- Closes the front of a barn air monitor's case. Inspectors must see through it.
- Datum: middle of the case's back; X along the case, Y toward the hinges, Z to the front.
- Case mouth: Z 88, 273 x 172 mm, corner radius 6.5. Its rim reaches 7 mm further out all round.
- Foam ring, 5 x 5 mm in section, lies just outside the mouth's outline. The rim's tongue presses into it up to Z 90.6. It pushes back with 55 N in all.
- Hinge: knuckle groups 27.5 mm wide at X ±88.5, axis at Y 98, Z 89.
- Latches: 27.5 mm wide at X ±88.5, axis at Y -95, Z 99.5.
- All four pins are 2.9 x 52 mm, knurled to 3.05 mm under the head.
- Padlock eye on the case: 6 mm hole at X 0, Y -98.
- Contents reach Z 116.5.
- Damp, dust, ammonia, -10 to 35 °C.
- 1,000 a year.

People must see in, and the latches pull on it, so I choose a clear polyamide, PA PACM12: tougher than acrylic, and it withstands ammonia. Polycarbonate is clear and tough too, but the barn's damp ammonia attacks it, and where pins and latches load it steadily it can craze and crack. The polyamide is softer, but the foam's 55 N is little for walls 32 mm deep. At 1,000 a year a mould pays, and it forms the hinge and latch cheeks in the same shot.

The top is 2.5 mm thick, the side walls 2.7 mm. The top's inner face lies at Z 118.5, 2 mm clear of the contents. Three degrees of draft free the deep body from the tool.

A 5 mm deep groove between two lips holds the foam. The lid sits at Z 89, so the tongue presses 1.6 mm into the ring, about a third. If someone leans on the lid, the outer lip lands on the rim after 1 mm and spares the foam.

Each pin has four cheeks, 2.5 mm thick. The inner pair stands 28.5 mm apart, which leaves 0.5 mm beside each latch or knuckle group. Polyamide swells in damp air: I allow 0.5 %, which moves each hinge group 88.5 x 0.005 = 0.44 mm along the case. A gap of 0.25 mm would let the hinges bind. The seats are 3.0 mm, so the 3.05 mm knurl bites while the pin's shank slides through. Core pins on two slides form them. A 3 mm thick eye repeats the case's padlock hole.

The part in FreeCAD (millimetres):

```python
"""Lid, moulded in clear polyamide PA PACM12, which withstands ammonia."""

import math

import FreeCAD as App
import Part
from FreeCAD import Vector

CASE_L, CASE_W, CASE_D, CASE_R = 273, 172, 88, 6.5
WALL = 3
DRAFT = 1
INNER_EDGE_R = 1.5
RIM_W = 7
EYE_Y, EYE_R, EYE_ROOT, EYE_HOLE = -98, 6.5, 24, 6
LID_GAP, LID_RIM_H, LID_TOP, LID_WALL, LID_DRAFT, LID_EDGE_R = 1, 7, 121, 2.5, 3, 4
LID_Z = CASE_D + LID_GAP
GASKET_W = 5
GROOVE_DEPTH = 5
LATCH_X, LATCH_Y, LATCH_Z = 88.5, -95, 99.5
HINGE_Y = 98
CHEEK_T, CHEEK_R, CHEEKS = 2.5, 4, (-24.75, -15.5, 15.5, 24.75)  # the inner pair leaves room for the lid to swell
PIN_SEAT = 3
RIM_Y = CASE_W / 2 + RIM_W


def outline(grow, z):
    """The case's outline at its mouth, grown all round, at depth z."""
    r = CASE_R + grow
    x, y = CASE_L / 2 - CASE_R, CASE_W / 2 - CASE_R  # centres of the corners
    up = Vector(0, 0, 1)
    return Part.Wire([
        Part.LineSegment(Vector(-x, -y - r, z), Vector(x, -y - r, z)).toShape(),
        Part.Circle(Vector(x, -y, z), up, r).toShape(1.5 * math.pi, 2 * math.pi),
        Part.LineSegment(Vector(x + r, -y, z), Vector(x + r, y, z)).toShape(),
        Part.Circle(Vector(x, y, z), up, r).toShape(0, 0.5 * math.pi),
        Part.LineSegment(Vector(x, y + r, z), Vector(-x, y + r, z)).toShape(),
        Part.Circle(Vector(-x, y, z), up, r).toShape(0.5 * math.pi, math.pi),
        Part.LineSegment(Vector(-x - r, y, z), Vector(-x - r, -y, z)).toShape(),
        Part.Circle(Vector(-x, -y, z), up, r).toShape(math.pi, 1.5 * math.pi),
    ])


def drafted_block(grow, z, height, draft):
    """A block on the case's outline that narrows away from z."""
    inset = abs(height) * math.tan(math.radians(draft))
    return Part.makeLoft([outline(grow, z), outline(grow - inset, z + height)], True, True)


def round_top(block, z, radius):
    """Fillet the edges of the block's top face, at height z."""
    return block.makeFillet(radius, [e for e in block.Edges if abs(e.CenterOfMass.z - z) < 0.01])


def eye_outline(z, inset=0):
    r = EYE_R - inset
    c, s = math.cos(math.radians(30)), math.sin(math.radians(30))
    root_x, root_y = EYE_ROOT / 2 - inset * c, 1 - RIM_Y + inset * s
    arc = Part.Circle(Vector(0, EYE_Y, z), Vector(0, 0, 1), r).toShape(math.radians(210), math.radians(330))
    sides = Part.makePolygon([
        Vector(r * c, EYE_Y - r * s, z),
        Vector(root_x, root_y, z),
        Vector(-root_x, root_y, z),
        Vector(-r * c, EYE_Y - r * s, z),
    ])
    return Part.Wire([arc] + sides.Edges)


def drafted_plate(profile, thickness, parting):
    """An upright plate of this YZ profile that thins both ways from the mould's parting."""
    thick = thickness / 2
    thin = thick - 20 * math.tan(math.radians(DRAFT / 2))
    section = Part.makePolygon([Vector(x, -CASE_W, parting + z) for x, z in (
        (-thick, 0), (-thin, -20), (thin, -20), (thick, 0), (thin, 20), (-thin, 20), (-thick, 0))])
    plate = Part.Face(section).extrude(Vector(0, 2 * CASE_W, 0))
    return plate.common(profile.translated(Vector(-thickness, 0, 0)).extrude(Vector(2 * thickness, 0, 0)))


def cheek_profile(y, z, start, sweep, corners):
    """A YZ face: an arc about the pin at y, z, closed through the corners."""
    first, middle, last = [
        Vector(0, y + CHEEK_R * math.cos(math.radians(a)), z + CHEEK_R * math.sin(math.radians(a)))
        for a in (start, start + sweep / 2, start + sweep)]
    sides = Part.makePolygon([last] + [Vector(0, *corner) for corner in corners] + [first])
    return Part.Face(Part.Wire([Part.Arc(first, middle, last).toShape()] + sides.Edges))


def hinge_cheek():
    root = CASE_W / 2 - 2
    profile = cheek_profile(HINGE_Y, LID_Z, 180, 220, [(root, LID_Z + 18), (root, LID_Z)])
    return drafted_plate(profile, CHEEK_T, LID_Z)


def latch_cheek():
    root = 1.5 - CASE_W / 2
    # The arc runs from the front of the cheek up to its top
    profile = cheek_profile(LATCH_Y, LATCH_Z, 180, -90, [
        (root, LATCH_Z + CHEEK_R), (root, LID_Z), (LATCH_Y - CHEEK_R - 0.2, LID_Z)])
    return drafted_plate(profile, CHEEK_T, LID_Z)


cheeks = [hinge_cheek(), latch_cheek()]

rim = round_top(drafted_block(RIM_W, LID_Z, LID_RIM_H, DRAFT), LID_Z + LID_RIM_H, 1)
top = round_top(
    drafted_block(0, LID_Z + LID_RIM_H, LID_TOP - LID_Z - LID_RIM_H, LID_DRAFT), LID_TOP, LID_EDGE_R)
lid = rim.fuse([top] + [
    cheek.translated(Vector(side * LATCH_X + x, 0, 0))
    for side in (1, -1) for x in CHEEKS for cheek in cheeks]).removeSplitter()

# Gasket groove between two lips, then the room
groove = drafted_block(GASKET_W + 0.2, LID_Z, GROOVE_DEPTH, DRAFT)
groove = groove.cut(drafted_block(-0.1, LID_Z + GROOVE_DEPTH, -GROOVE_DEPTH, DRAFT))
room = drafted_block(0.2 - LID_WALL, LID_Z, LID_TOP - LID_WALL - LID_Z, LID_DRAFT)
room = round_top(room, LID_TOP - LID_WALL, INNER_EDGE_R)
lid = lid.cut(groove).cut(room)

eye = Part.makeLoft(
    [eye_outline(LID_Z), eye_outline(LID_Z + WALL, WALL * math.tan(math.radians(DRAFT)))], True, True)
lid = lid.fuse(eye).removeSplitter()
lid = lid.cut(Part.makeCylinder(EYE_HOLE / 2, WALL, Vector(0, EYE_Y, LID_Z)))
for y, z in ((HINGE_Y, LID_Z), (LATCH_Y, LATCH_Z)):
    lid = lid.cut(Part.makeCylinder(PIN_SEAT / 2, CASE_L, Vector(-CASE_L / 2, y, z), Vector(1, 0, 0)))

result = lid.removeSplitter()
Part.show(result)
```
